- A delivery robot's rear deck rests on two of these. Each also ties the tops of a front and a rear post in a welded steel column.
- Datum: the front post's front face, mm rearward.
- Posts: 31.75 mm square, at 0 to 31.75 and 209.25 to 241. Their tops are 31.75 below the deck's underside.
- Deck: an aluminium plate from −85 to 252, with countersunk M4 holes over the rail's centre line at −32, 88 and 198. It must lie flat, and can be removed.
- Room: −95 in front, 265 at the rear, where covers begin; the rear cover's bevel cuts this to 261.5 at the deck's underside.
- Loads: two 0.5 kg castings on the deck; up to 99 N m from the front post when someone leans on the laden tray it carries.
- 300 a year.

The height is given by the gap between post tops and deck, so a 31.75 mm square tube fills it exactly and sits flush on posts of the same width. With a 2 mm wall in S235, the drilled section keeps about 1,800 mm³. The full 99 N m would make 55 MPa there; the castings add next to nothing.

I let the rail overhang both posts, from −82 to 260, a length of 342 mm. So it backs the deck plate over nearly its whole depth, and the front screw at −32 still lands on steel, ahead of the post. At the rear 5 mm remain to the cover, and 1.5 mm under its bevel.

Stock tube, sawn square, is all it needs before welding. Three 6 mm holes in the upper wall take M4 rivet nuts, since 2 mm is too little for a thread. Their countersinks let the nut heads lie flush, so the deck rests on the tube itself. They are drilled after welding, when the frame has stopped moving.

The part in build123d (millimetres):

```python
"""Top rail. y points rearward, and the front post's front face is at y = 112; z = 0 is the middle of the tube."""

from build123d import *

TUBE = 31.75
TUBE_WALL = 2
TUBE_R = 4
LEAD_IN = 0.5
RIVET_NUT_D = 6
TOP_RAIL_Y = (30, 372)
TOP_RAIL_SCREW_Y = (80, 200, 310)
DOWN = (Align.CENTER, Align.CENTER, Align.MAX)


def on_top(points, z):
    return [Location((x, y, z)) for x, y in points]


def from_below(points, z):
    return [Location((x, y, z), (180, 0, 0)) for x, y in points]


def holes(places, d, depth):
    with Locations(*places):
        Cylinder(d / 2, depth, align=DOWN, mode=Mode.SUBTRACT)


def tube(height, y0, y1, top=(), under=()):
    """A length along y, with seats for rivet nuts in its upper and lower wall."""
    with BuildPart() as part:
        with BuildSketch(Plane.XZ.offset(-y1)):
            RectangleRounded(TUBE, height, TUBE_R)
            RectangleRounded(TUBE - 2 * TUBE_WALL, height - 2 * TUBE_WALL, TUBE_R - TUBE_WALL, mode=Mode.SUBTRACT)
        extrude(amount=y1 - y0)
        for seat in on_top([(0, y) for y in top], height / 2) + from_below([(0, y) for y in under], -height / 2):
            holes([seat], RIVET_NUT_D, TUBE_WALL)
            with Locations(seat):
                Cone(RIVET_NUT_D / 2, RIVET_NUT_D / 2 + LEAD_IN, LEAD_IN, align=DOWN, mode=Mode.SUBTRACT)
    return part.part


result = tube(TUBE, *TOP_RAIL_Y, top=TOP_RAIL_SCREW_Y)
```
